- A switch's operating shaft passes through the steel top of its box. This part is the shaft's only bearing.
- Datum: the shaft's axis and the panel's upper face.
- Shaft: steel, 15.92 mm in diameter, turned 66 degrees and back by hand.
- Panel: 1.5 mm thick with a 24.2 mm hole. Directly under it lies a 3 mm stiffening plate with a 24.6 mm hole. The part must clamp the two together.
- The hub's underside turns 3 mm above the datum, the crank's upper face 20.6 mm below it. Both may rest on this part, with little end play.
- Side load: up to 490 N near the shaft's lower end, when the crank is forced against its stop.
- Room: 25 mm from the axis above the panel, 24 mm below the plate.
- The hub can be touched, so it must stay electrically joined to the earthed panel.
- Indoors, occasional drips, greased. 1,000 a year.

Brass runs well on a steel shaft and conducts, so the hub stays earthed if the panel is left bare under the flange; a plastic bearing would cut it off. C360 turns easily from bar.

The flange is 29 mm in diameter and bears on the panel. Its height of 2.8 mm stops 0.2 mm under the hub, and the lower end stops 0.2 mm above the crank. So the bush limits the shaft's end play both ways.

That makes the 16 mm bore 23.2 mm long. Spread evenly, the side load is 490 / (16 x 23.2) = 1.3 MPa. It is several times higher at the lower end, since the crank pushes from beyond it.

The body carries an M24 x 1.5 thread for a nut, which clamps panel and plate. A short plain collar under the flange centres it in the panel's hole, and a groove below gives the thread a run-out. Two milled flats, 27 mm apart, let a spanner hold the flange while the nut is tightened.

The model, in FreeCAD:

```python
"""Bush. A spanner holds its flats while the nut is tightened, with thread locker."""

import FreeCAD as App
import Part
from FreeCAD import Vector

SKIN = 1.5
TOP = 285
ROOF = TOP + SKIN
THIN = 2
TOGGLE_Z = 248
LEVER_GAP = 19
GAP = 0.2
CRANK_T = 4
LINK_Z = TOGGLE_Z + LEVER_GAP / 2 + THIN + GAP
CRANK_Z = LINK_Z + THIN + GAP
HUB_LIFT = 3
SHAFT_D = 16
BUSH_D = 24
BUSH_FLATS = 27


def turned(profile):
    """A round piece from its corners (radius, z)."""
    points = [Vector(0, r, z) for r, z in profile]
    face = Part.Face(Part.makePolygon(points + points[:1]))
    return face.revolve(Vector(0, 0, 0), Vector(0, 0, 1), 360)


def bush_profile():
    r, bore, top, end = BUSH_D / 2, SHAFT_D / 2, HUB_LIFT - GAP, CRANK_Z + CRANK_T + GAP - ROOF
    return [(bore, top), (r + 2, top), (r + 2.5, top - 0.5), (r + 2.5, 0), (r, 0), (r, -0.6), (r - 1.1, -0.6), (r - 1.1, -3), (r, -3), (r, end + 1), (r - 1, end), (bore, end)]


bush = turned(bush_profile())
for y in (-BUSH_FLATS / 2 - 4, BUSH_FLATS / 2):
    bush = bush.cut(Part.makeBox(BUSH_D, 4, HUB_LIFT, Vector(-BUSH_D / 2, y, 0)))

result = bush.removeSplitter()
Part.show(result)
```
